The last gear of a servo turns the horn and the position sensor together. Sizes in mm; z from the servo's underside, on the output axis; 100,000 a year.

- Driver: 8 teeth, module 0.3, 25°, shift +0.1, Ø3.05, 4.0 away toward +y, z=18.1–21.3; ratio 19:8. Its own wheel, Ø6.04, turns partly under this gear, with its top at z=18.1.
- Below: a gear's end face at z=18.2 carries it.
- Above: bearing bore Ø4.05, z=22.3–23.2, in a ceiling at z=22.3.
- Sensor shaft: Ø0.92, top z=21.4, flat 0.25 off axis along the top 1.6; the flat faces +y at mid travel.
- Fixed stop: R2.25 outward, z=21.4–22.3, 96° wide about +y. Travel ±110°.
- Horns: serration Ø3.9, 20 teeth, one of them 48° from +x toward +y at mid travel; hub underside z=23.8, socket 2.5 deep; Ø1.7 tapping screw down to z=22.9.
- Stall 0.069 N m, with 7.5 N sideways at z=26.9.
- Greased, damp air.

Teeth, bearing, stop and serration must keep their angle to one another, so they are one moulding. PA6-GF30 bears 110 MPa when damp. The wheel's 19 teeth see about 77 at stall: some 25 N over 3.1 x 0.3 mm, with a Lewis factor near 0.35.

The horn never turns far enough to use all the teeth. A lug 44° wide fills those on the far side from the driver and runs up past the wheel to meet the stop; 180 − 48 − 22 gives 110° each way.

Above the wheel, a 4.35 mm shoulder ends 0.1 mm under the ceiling and keeps the gear down. The journal is 3.95 mm, slightly over the serration, so that the serration passes through the bearing.

The lower bore is 0.89 mm with a matching flat. It presses on the sensor's shaft and sets its angle to the lug. The horn screw forms its thread in a 1.45 mm pilot, 4.0 mm deep. Three gates are sunk in dimples in the underside.

The part in build123d (millimetres):

```python
"""Output gear. z = 0 is its underside, which lies at z=18.2 in the servo."""

from collections import namedtuple
from math import acos, cos, hypot, pi, radians, sin, sqrt, tan
from build123d import *

WALL = 0.9
LEAD_IN = 0.1
TURRET_TOP = 23.2
TURRET_CEILING = TURRET_TOP - WALL
Stage = namedtuple("Stage", "module pressure_angle teeth shifts tips centre")
STAGES = [
    Stage(0.15, 20, (10, 40), (0.15, -0.15), (1.88, 6.18), 3.75),
    Stage(0.2, 20, (10, 30), (0.15, -0.15), (2.48, 6.26), 4.0),
    Stage(0.25, 20, (8, 24), (0.4, -0.4), (2.66, 6.26), 4.0),
    *[Stage(0.3, 25, (8, 19), (0.1, -0.26), (3.05, 6.04), 4.0)] * 2,
]
BACKLASH = 0.1  # in modules
TIP_CLEARANCE = 0.05
RUNNING_PLAY, END_PLAY = 0.03, 0.1
LONG_PIN_BORE = 0.95
SHAFT_BORE = 0.95
LONG_PIN_D, POT_SHAFT_D = (bore - RUNNING_PLAY for bore in (LONG_PIN_BORE, SHAFT_BORE))
THIRD_Z, FOURTH_Z = (15.45, 16.45, 18.2), (16.55, 18.1, 21.3)
GATES, GATE_R, DIMPLE_D, DIMPLE_DEPTH = 3, 1.7, 1.0, 0.3
OUTPUT_Z, OUTPUT_TOP, SHAFT_TOP = THIRD_Z[2], FOURTH_Z[2], 26.3
COLLAR_D, JOURNAL_D = 4.35, 3.95
SPLINE_D, SPLINE_ROOT_D, SPLINE_L = 3.9, 3.55, 2.8
SPLINE_TEETH = 20
HORN_PILOT_D, HORN_PILOT_DEPTH, SHAFT_GRIP = 1.45, 4.0, 0.03
LUG_ANGLE, LUG_R = 44, 3.05
HORN_ANGLE = 48
POT_SHAFT_TOP, SHAFT_FLAT_Y, SHAFT_FLAT_L = 21.4, 0.25, 1.6


def prism(sketch, z0, z1, draft=0, mode=Mode.ADD):
    """Extrudes a sketch from z0 to z1; with draft it narrows on the way."""
    extrude(Plane.XY.offset(z0) * sketch, amount=z1 - z0, taper=draft, mode=mode)


def discs(d, places=((0, 0),)):
    with BuildSketch() as sketch:
        with Locations(*places):
            Circle(d / 2)
    return sketch.sketch


def sector(inner_r, outer_r, angle, middle):
    with BuildSketch() as sketch:
        with BuildLine():
            outer = CenterArc((0, 0), outer_r, middle - angle / 2, angle)
            inner = CenterArc((0, 0), inner_r, middle - angle / 2, angle)
            Line(inner @ 0, outer @ 0)
            Line(inner @ 1, outer @ 1)
        make_face()
    return sketch.sketch


def flatted(d, flat_y):
    with BuildSketch() as sketch:
        Circle(d / 2)
        with Locations((0, flat_y + d / 2)):
            Rectangle(d, d, mode=Mode.SUBTRACT)
    return sketch.sketch


def mouths(d, places, z, way, size=LEAD_IN):
    """Lead-in chamfers of holes that start at z and run up (way 1) or down (-1)."""
    with Locations(*[Location((x, y, z), (90 - 90 * way, 0, 0)) for x, y in places]):
        Cone(d / 2 + size, d / 2 - size, 2 * size, align=(Align.CENTER, Align.CENTER, Align.MIN), mode=Mode.SUBTRACT)


def polar(r, angle):
    return (r * cos(angle), r * sin(angle))


def involute_gear(stage, member, aim):
    """The outline of a stage's pinion (member 0) or wheel (1), with a tooth that points to aim. Below the lowest contact the root is one arc."""
    module, teeth, shift, alpha = stage.module, stage.teeth[member], stage.shifts[member], radians(stage.pressure_angle)
    base_r, mate_base_r = (module * stage.teeth[k] / 2 * cos(alpha) for k in (member, 1 - member))
    tip_r, mate_tip_r = (stage.tips[k] / 2 for k in (member, 1 - member))
    root_r = stage.centre - mate_tip_r - TIP_CLEARANCE
    lowest_contact = sqrt(stage.centre**2 - (base_r + mate_base_r) ** 2) - sqrt(mate_tip_r**2 - mate_base_r**2)
    start_r = hypot(base_r, max(lowest_contact - TIP_CLEARANCE, 0))

    def half_tooth(r):
        roll = acos(min(base_r / r, 1))
        return (pi / 2 + 2 * shift * tan(alpha) - BACKLASH / 2) / teeth + tan(alpha) - alpha - tan(roll) + roll

    flank = [(r, half_tooth(r)) for r in (start_r, (start_r + tip_r) / 2, tip_r)]
    step, foot = 2 * pi / teeth, half_tooth(start_r)
    edges = []
    for k in range(teeth):
        at = radians(aim) + k * step
        rising, falling = [polar(r, at - a) for r, a in flank], [polar(r, at + a) for r, a in flank[::-1]]
        edges += [Edge.make_three_point_arc(*rising), Edge.make_line(rising[-1], falling[0]), Edge.make_three_point_arc(*falling)]
        edges.append(Edge.make_three_point_arc(falling[-1], polar(root_r, at + step / 2), polar(start_r, at + step - foot)))
    return Face(Wire(edges))


def wheel(stage, toward):
    return involute_gear(STAGES[stage], 1, toward + 180 / STAGES[stage].teeth[1])


def serration(tip_d, root_d, teeth, aim=0):
    step = 2 * pi / teeth
    tooth = [(root_d, -0.4), (tip_d, -0.1), (tip_d, 0.1), (root_d, 0.4)]
    return Face(Wire.make_polygon([polar(d / 2, radians(aim) + (k + a) * step) for k in range(teeth) for d, a in tooth]))


def spline(aim=0, grip=0):
    return serration(SPLINE_D - grip, SPLINE_ROOT_D - grip, SPLINE_TEETH, aim)


def gate_dimples():
    """Sinks the gates into a gear's underside, so that their stubs can't catch the wheel below."""
    with PolarLocations(GATE_R, GATES, 90):
        Cylinder(DIMPLE_D / 2, 2 * DIMPLE_DEPTH, mode=Mode.SUBTRACT)


face, collar_top, top = (z - OUTPUT_Z for z in (OUTPUT_TOP, TURRET_CEILING - END_PLAY, SHAFT_TOP))
end_r, bore_d, bore_depth = SPLINE_ROOT_D / 2 - LEAD_IN, POT_SHAFT_D - SHAFT_GRIP, POT_SHAFT_TOP - OUTPUT_Z
with BuildPart() as gear:
    prism(wheel(4, 90), 0, face)
    prism(discs(COLLAR_D), face, collar_top)
    # The stop lug fills the teeth that never mesh
    prism(sector(JOURNAL_D / 2, LUG_R, LUG_ANGLE, 270), 0, collar_top)
    prism(discs(JOURNAL_D), face, top - SPLINE_L)
    chamfer(gear.edges().group_by(Axis.Z)[-1], (JOURNAL_D - SPLINE_D) / 3)
    with BuildPart():
        prism(spline(HORN_ANGLE), top - SPLINE_L, top)
        with Locations((0, 0, top - SPLINE_L / 2)):
            Cone(end_r + SPLINE_L, end_r, SPLINE_L, mode=Mode.INTERSECT)
    # The potentiometer's shaft is pressed in to the bore's floor; its flat clocks the wiper to the lug
    prism(discs(bore_d), 0, bore_depth - SHAFT_FLAT_L + LEAD_IN, mode=Mode.SUBTRACT)
    prism(flatted(bore_d, SHAFT_FLAT_Y - SHAFT_GRIP / 2), 0, bore_depth, mode=Mode.SUBTRACT)
    mouths(bore_d, [(0, 0)], 0, 1)
    gate_dimples()
    prism(discs(HORN_PILOT_D), top, top - HORN_PILOT_DEPTH, mode=Mode.SUBTRACT)
    mouths(HORN_PILOT_D, [(0, 0)], top, -1)

result = gear.part
```
